An underwater robot keeps its electronics in a milled aluminium box, and this part closes it.

- The box's rim measures 216 × 147; the opening inside is 192 × 124.
- An O-ring with a 2 mm cord lies in a groove 1.5 deep in the rim, on a line of 198 × 130. It needs a flat face above it.
- M4 threads lie outside the ring. From the centre: (±104, 0), (±104, ±68) and (±35, ±70).
- Working depth is 10 m, so 0.1 MPa from outside.
- The tallest module inside ends 7 below the rim.
- It is opened for service, with an ordinary hex key.

Forty are needed each year.

Water at 10 m pushes the cover onto its seal, so the screws only have to squeeze the ring. What matters is how far the plate bows. Over the 192 × 124 opening, 3 mm of aluminium sees about 85 MPa and sinks 1.1 mm, and there are 7 to spare. At 2 mm it would reach about 190 MPa, which is where 5052-H32 yields.

A flat, laser-cut plate of 3 mm is therefore all that is needed. The groove is in the box, so the cover needs no machining, and the sheet's own surface is the sealing face. It stays unpainted.

Ten plain holes of 4.5 take the M4 screws. They lie no more than 70 apart, which keeps the plate down on the rim all round the ring. The outline is 219 × 150, with corners rounded to 5.

The part in FreeCAD (millimetres):

```python
"""Box cover."""

import FreeCAD as App
import Part
from FreeCAD import Vector

CLEAR = {3: 3.4, 4: 4.5, 5: 5.5, 6: 6.6, 8: 9, 10: 11, 12: 13.5}
PLATE_T = 3
BOX_RIM = (216, 147)
BOX_COVER_SCREWS = [(x, y) for x in (-104, 104) for y in (-68, 0, 68)] + [(x, y) for x in (-35, 35) for y in (-70, 70)]

length, width = BOX_RIM[0] + 3, BOX_RIM[1] + 3
plate = Part.makeBox(length, width, PLATE_T, Vector(-length / 2, -width / 2, 0))
corners = [e for e in plate.Edges if abs(e.CenterOfMass.z - PLATE_T / 2) < 1e-6]
plate = plate.makeFillet(5, corners)

holes = [Part.makeCylinder(CLEAR[4] / 2, PLATE_T + 2, Vector(x, y, -1)) for x, y in BOX_COVER_SCREWS]

result = plate.cut(holes)
Part.show(result)
```
